A tie rod clamps a folded boom for launch. When it is released, this part must draw it in and keep it. It sits across the boom's outer tube in a saddle; z = 0 is the tube's axis.

- Saddle: 18 mm bore from z = -27 to a flat face at z = 21. Another saddle rests 1 mm beyond the -27 end.
- Rod: 8 mm, with a head 14.6 mm across and 12 mm long on a washer 14.6 mm across and 1.5 mm thick.
- Clamped, the washer's underside is at z = -4 and pulls toward -z with 8 kN.
- Released, the rod moves 31 mm toward +z, driven by a spring 11.2 mm across that needs 19.5 mm of length when clamped.
- A screwed plug, M16 x 1 and 5.5 mm long, then stops the head.
- Non-magnetic; four a year.

The rod's travel sets the length. After 31 mm the head's top is at z = 40.5, and the 5.5 mm plug brings the end to z = 46.

The bore steps down from there: M16 x 1 for 9 mm, then 15 mm for the head, ending in a step at z = -4 where the washer clamps. Below it, 11.8 mm houses the spring down to z = -23.5, and 8.3 mm guides the rod. The nose stops at -26.5, just inside the saddle.

A 22 mm head rests on the saddle's face at z = 21 and passes on the 8 kN. The shank between head and step is 17.9 mm outside and 15 mm inside, 75 mm², so it sees 107 MPa. The step bears at 8,000 / 58 = 138 MPa. Grade 2 titanium yields at 275 MPa. The shank leaves 0.1 mm in the bore for epoxy. All of it is turned: head and stepped bore first, then shank and guide.

The part in FreeCAD (millimetres):

```python
"""Catcher. Runs across the tube, guides the tie rod and catches it after release; z is measured from the tube's axis."""

import FreeCAD as App
import Part
from FreeCAD import Vector

OFFSET = 28                       # pivot beside the tube axis; half the pitch of the folded stack
GLUE = 0.1                        # room for epoxy, on the diameter
BREAK = 0.3                       # chamfer of the head's outer edge
CONE_FOOT = 1
PAD_Y = CONE_FOOT - OFFSET        # the saddle's end, 1 mm short of the next saddle
ROD_GUIDE = 8.3
CATCHER_D, CATCHER_HEAD_D, CATCHER_FACE, CATCHER_END, CATCHER_FLOOR, CATCHER_SEAT = 18, 22, 21, 46, -23.5, -4
CATCHER_BORE = 15
CATCHER_SPRING_BORE = 11.8
CATCHER_THREAD = 16
CATCHER_TAP = 9


def half_section(*points):
    """A turned outline of (radius, z) points."""
    corners = [Vector(x, 0, z) for x, z in points]
    return Part.Face(Part.makePolygon(corners + corners[:1]))


r, head, nose, face = (CATCHER_D - GLUE) / 2, CATCHER_HEAD_D / 2, PAD_Y + 0.5, CATCHER_FACE
catcher = half_section(
    (0, nose), (r - 0.5, nose), (r, nose + 0.5), (r, face), (head, face),
    (head, CATCHER_END - BREAK), (head - BREAK, CATCHER_END), (0, CATCHER_END),
).revolve(Vector(0, 0, 0), Vector(0, 0, 1), 360)
for d, floor in ((CATCHER_THREAD, CATCHER_END - CATCHER_TAP), (CATCHER_BORE, CATCHER_SEAT), (CATCHER_SPRING_BORE, CATCHER_FLOOR), (ROD_GUIDE, nose)):
    catcher = catcher.cut(Part.makeCylinder(d / 2, CATCHER_END - floor, Vector(0, 0, floor)))

result = catcher
Part.show(result)
```
